A depth camera rides on a robot's wrist and looks along the hand, past the palm. This part holds it.

- It fits under a round adapter, 50 mm across, with a 36 mm neck below. Three M2.5 threads lie on a 43 mm circle, one of them straight toward the camera.
- Camera: 42 × 42 × 23 mm, 60 g, with two M3 threads 20 mm apart in its back, 1 mm nearer the adapter than the middle of the back. It hangs below the part and looks toward the fingers, tilted 22° away from the hand.
- The hand's collar, 56 mm across, begins 10 mm below the adapter's face. The camera must clear it.
- Allow for five times the camera's weight when the arm moves fast.
- The camera comes off without disturbing the hand's own joint to the adapter.
- 120 a year; indoors.

One ring, one bend and one tab do the whole job, so I cut the bracket by laser from 2 mm 5052-H32, a sheet that bends without cracking at a 2 mm inside radius.

The ring has a 36.5 mm hole to pass the neck and an outer radius of 26 mm. Three 2.9 mm holes match the adapter, and the one toward the camera stands near the root of the tab, where the load arrives.

The bend lies 31 mm from the axis and turns the tab up by 22°. That aims the camera outward and swings its inner edge away from the collar, with more than 4 mm left. The tab is 32 mm wide and 27 mm long, with the two 3.4 mm holes 17 mm from the bend.

Five times the camera's weight is 3 N. About 18 mm from the bend it gives 54 / 21 = 2.6 MPa, so the sheet's thickness serves stiffness and handling.

The part in CadQuery (millimetres):

```python
"""Camera bracket. Z is the adapter's axis, with the hand below; the adapter's face lies at z = -85, and the camera toward -x."""

import math
import cadquery as cq

CLEARANCE = {2: 2.4, 2.5: 2.9, 3: 3.4, 4: 4.5}
ADAPTER_D = 50
ADAPTER_Z = -85
ADAPTER_NECK = 36
BRACKET_T, BRACKET_CIRCLE, BRACKET_HALF, BRACKET_BEND_X, BRACKET_BEND_R, BRACKET_TAB, CAMERA_TILT = 2, 43, 16, 31, 2, 27, 22
CAMERA_AT = 17
CAMERA_SCREWS = 20

under = ADAPTER_Z - BRACKET_T
bend_at = (-BRACKET_BEND_X, 0, ADAPTER_Z + BRACKET_BEND_R)

# The ring's flanks touch its rim and a circle of radius 1 in each corner at the bend.
rim = ADAPTER_D / 2 + 1
corner_x, corner_y = 1 - BRACKET_BEND_X, BRACKET_HALF - 1
flank = math.atan2(corner_y, corner_x) - math.acos((rim - 1) / math.hypot(corner_x, corner_y))
touch_x, touch_y = rim * math.cos(flank), rim * math.sin(flank)
shoulder_x = (rim - BRACKET_HALF * math.sin(flank)) / math.cos(flank)

# One screw stands at the root of the tab.
bracket_ring = (
    cq.Workplane("XY", origin=(0, 0, under))
    .moveTo(-BRACKET_BEND_X, BRACKET_HALF)
    .lineTo(-BRACKET_BEND_X, -BRACKET_HALF)
    .lineTo(shoulder_x, -BRACKET_HALF)
    .lineTo(touch_x, -touch_y)
    .threePointArc((rim, 0), (touch_x, touch_y))
    .lineTo(shoulder_x, BRACKET_HALF)
    .close()
    .pushPoints([(0, 0)])
    .circle((ADAPTER_NECK + 0.5) / 2)
    .polarArray(BRACKET_CIRCLE / 2, 60, 360, 3)
    .circle(CLEARANCE[2.5] / 2)
    .extrude(BRACKET_T)
)

bend = (
    cq.Workplane("YZ", origin=bend_at)
    .center(0, -BRACKET_BEND_R - BRACKET_T / 2)
    .rect(2 * BRACKET_HALF, BRACKET_T)
    .revolve(
        CAMERA_TILT,
        (0, BRACKET_BEND_R + BRACKET_T / 2),
        (1, BRACKET_BEND_R + BRACKET_T / 2),
    )
)

# The tab is drawn flat about the bend's axis, then tilted.
bracket_tab = (
    cq.Workplane("XY", origin=(0, 0, -BRACKET_BEND_R - BRACKET_T))
    .center(-BRACKET_TAB / 2, 0)
    .rect(BRACKET_TAB, 2 * BRACKET_HALF)
    .extrude(BRACKET_T)
    .edges("|Z and <X")
    .fillet(3)
    .faces(">Z")
    .workplane(origin=(0, 0, 0))
    .pushPoints([(-CAMERA_AT, way * CAMERA_SCREWS / 2) for way in (1, -1)])
    .hole(CLEARANCE[3])
    .rotate((0, 0, 0), (0, 1, 0), CAMERA_TILT)
    .translate(bend_at)
)

result = bracket_ring.union(bend).union(bracket_tab).clean()
```
